- Carries four swinging tube carriers on a centrifuge shaft at 4,500 rpm.
- Datum: shaft axis and the mouth of the motor cone. Cone 1:5, 23 mm at the mouth, 30 mm long, then an M8 tip. Cross-pin slot at the mouth: 6 x 34 x 5 mm.
- Four swing axes, 90° apart, 100 mm out and 81 mm up, square to the radius. Each has two facing pins with shoulders 100 mm apart, 11 mm necks with a 1.5 mm radius under the shoulder, then 12.03 mm shanks, and M8 nuts (17.9 mm flange) seated 14.5 mm behind the shoulders.
- Each pin pulls 9.9 kN outward.
- Carriers, 99 mm across, swing level; their 23 mm caps end 46 mm from the shaft, the widest centred 28.5 mm sideways and 69 mm up, the lowest 14 mm sideways and 49.5 mm up. Two carriers hold larger tubes: their 35.5 mm caps end 51 mm from the shaft, the lowest centred 18.5 mm sideways and 62.5 mm up.
- Hub top, 58.5 mm up: M20 x 1 collar. A 16 mm washer lies 44.5 mm up.
- Underside: 6 x 2 mm tag, 22.5 mm out.
- Detergent, ethanol; autoclave at 121 °C, off the shaft and with the carriers out.
- 400 a year; no patterns or dies.

The caps occupy the space at pivot height, so the arms must run beneath them and rise to the pins outside. That makes a dish with four bays.

Two pins at right angles load each arm with 14.0 kN, about 50 mm above its mid-height. An arm 18 mm wide and 53 mm deep then sees about 99 MPa at 60 mm from the shaft, before its own weight is added. 7075-T6 yields at about 503 MPa in thin stock, but at only about 370 MPa in a blank over 90 mm thick, which still leaves room for that. The underside slopes down toward the hub to give this depth.

Without patterns or dies, wrought bar is the choice. The dish is turned on both sides, then the bays and fork notches are milled. The notches leave 14.5 mm cheeks and give the nuts open space. Pin holes are 12 H7, with a 1 mm chamfer to clear a radius under the pin's shoulder. Hard anodising protects the surface; the cone, the pin holes and the collar thread are masked to keep their fits.

CAD program (CadQuery, mm):

```python
"""Yoke. A turned dish; four bays along x and y leave four arms, each notched into two cheeks."""

from math import cos, radians, sin, sqrt, tan
import cadquery as cq

PIVOT_R, PIVOT_Z = 100, 81
YOKE_R, YOKE_H, YOKE_CHAMFER = 127, 92, 1
FORK_Z = 75  # lower edge of the fork tips
SKIRT_R, SKIRT_Z0, SKIRT_Z1, SKIRT_BLEND = 101, 25.5, 42, 2
FOOT_R = 50  # the underside deepens the arms where they bend most
DISH_R, DISH_Z, DISH_LIP = 95, 55.5, 3
KNEE_R, KNEE_SLOPE, KNEE_BLEND = 58, 22, 90  # the arms rise gently, close under the swung caps
DISH_BEND_R, DISH_BLEND = 85, 25
DISH = [(DISH_R, YOKE_H, DISH_LIP), (DISH_BEND_R, DISH_Z + (DISH_BEND_R - KNEE_R) * tan(radians(KNEE_SLOPE)), DISH_BLEND), (KNEE_R, DISH_Z, KNEE_BLEND)]
BAY_R, BAY_EDGE = 50, 1.5
ARM_W, BAY_END = 18, 36  # the bay's end clears the swinging caps
CHEEK = 14.5
CHEEK_Y = BAY_R + CHEEK
NOTCH_R, NOTCH_BLEND = 103, 12
PIN_HOLE_D, PIN_HOLE_LEAD = 12, 1  # H7, and the chamfer that clears the pin's root
BOSS_D, BOSS_Z, BOSS_BLEND = 31, 58.5, 1.5
COLLAR_THREAD, COLLAR_PITCH, COLLAR_TAP_L, COLLAR_DRILL_L = 20, 1, 8, 9.5
CHAMBER_D, CHAMBER_Z = 16.4, 44.5  # centres the washer
SHAFT_HOLE_D = 9
CONE_D, CONE_TAPER, CONE_Z = 23, 1 / 5, 30  # seat for the motor shaft's 1:5 cone
CONE_TOP_D = CONE_D - CONE_TAPER * CONE_Z
DOG_W, DOG_L, DOG_H = 6, 34, 5  # slot for the shaft's cross pin
TAG_D, TAG_T, TAG_PLAY, TAG_R = 6, 2, 0.2, 22.5  # identification tag, potted in the underside
TAG_AT = (TAG_R * cos(radians(45)), TAG_R * sin(radians(45)))


def rounded(points, blends):
    """A closed outline, rounded at the corners given as (x, y, radius)."""
    outline = cq.Sketch().polygon([*points, points[0]])
    for x, y, radius in blends:
        outline = outline.reset().vertices(cq.NearestToPointSelector((x, y, 0))).fillet(radius)
    return outline.reset()


def bay_outline():
    """The bay along +x: two cheeks, then the flanks of two arms."""
    apex = ARM_W / sqrt(2)
    points = [(apex, 0), (apex + BAY_R, -BAY_R), (YOKE_R, -BAY_R), (YOKE_R, BAY_R), (apex + BAY_R, BAY_R)]
    return rounded(points, [(apex + BAY_R, -BAY_R, BAY_R), (apex + BAY_R, BAY_R, BAY_R), (apex, 0, BAY_END)])


def notch_outline():
    """The notch in the end of the arm that lies between +x and +y."""
    back = NOTCH_R / cos(radians(45)) - CHEEK_Y
    points = [(back, CHEEK_Y), (YOKE_R, CHEEK_Y), (CHEEK_Y, YOKE_R), (CHEEK_Y, back)]
    return rounded(points, [(back, CHEEK_Y, NOTCH_BLEND), (CHEEK_Y, back, NOTCH_BLEND)])


def cut_four(body, outline):
    """Cut the outline through the body at each quarter turn."""
    tool = cq.Workplane("XY").placeSketch(outline).extrude(YOKE_H)
    for i in range(4):
        body = body.cut(tool.rotate((0, 0, 0), (0, 0, 1), 90 * i))
    return body


dish = rounded(
    [(0, 0), (FOOT_R, 0), (SKIRT_R, SKIRT_Z0), (SKIRT_R, SKIRT_Z1), (YOKE_R, FORK_Z), (YOKE_R, YOKE_H - YOKE_CHAMFER),
     (YOKE_R - YOKE_CHAMFER, YOKE_H), *[(r, z) for r, z, blend in DISH], (BOSS_D / 2, DISH_Z), (BOSS_D / 2, BOSS_Z), (0, BOSS_Z)],
    [(SKIRT_R, SKIRT_Z1, SKIRT_BLEND), *DISH, (BOSS_D / 2, DISH_Z, BOSS_BLEND)],
)
yoke = cq.Workplane("XZ").placeSketch(dish).revolve(360, (0, 0, 0), (0, 1, 0))

yoke = cut_four(yoke, bay_outline())
yoke = (
    yoke.edges("%CIRCLE")
    .filter(lambda e: abs(e.radius() - BAY_END) < 0.01 and abs(e.Center().z - DISH_Z) < 0.1)
    .fillet(BAY_EDGE)
)
yoke = cut_four(yoke, notch_outline())

for plane in ("XZ", "YZ"):
    pins = (
        cq.Workplane(plane)
        .pushPoints([(PIVOT_R, PIVOT_Z), (-PIVOT_R, PIVOT_Z)])
        .circle(PIN_HOLE_D / 2)
        .extrude(CHEEK_Y, both=True)
    )
    yoke = yoke.cut(pins)

# the mouths that open into the bays
yoke = (
    yoke.edges("%CIRCLE")
    .filter(lambda e: abs(e.radius() - PIN_HOLE_D / 2) < 0.01)
    .filter(lambda e: abs(min(abs(e.Center().x), abs(e.Center().y)) - BAY_R) < 0.01)
    .chamfer(PIN_HOLE_LEAD)
)

core, tapped = (COLLAR_THREAD - COLLAR_PITCH) / 2, BOSS_Z - COLLAR_TAP_L
bore = (
    cq.Workplane("XZ")
    .polyline([(0, 0), (CONE_D / 2, 0), (CONE_TOP_D / 2, CONE_Z), (SHAFT_HOLE_D / 2, CONE_Z), (SHAFT_HOLE_D / 2, CHAMBER_Z), (CHAMBER_D / 2, CHAMBER_Z),
               (CHAMBER_D / 2, BOSS_Z - COLLAR_DRILL_L), (core, BOSS_Z - COLLAR_DRILL_L), (core, tapped), (COLLAR_THREAD / 2, tapped),
               (COLLAR_THREAD / 2, BOSS_Z), (0, BOSS_Z)])
    .close()
    .revolve(360, (0, 0, 0), (0, 1, 0))
)
dog_slot = cq.Workplane("XY").slot2D(DOG_L, DOG_W, -45).extrude(DOG_H)
tag_pocket = cq.Workplane("XY").center(*TAG_AT).circle((TAG_D + TAG_PLAY) / 2).extrude(TAG_T)

result = yoke.cut(bore).cut(dog_slot).cut(tag_pocket)
```
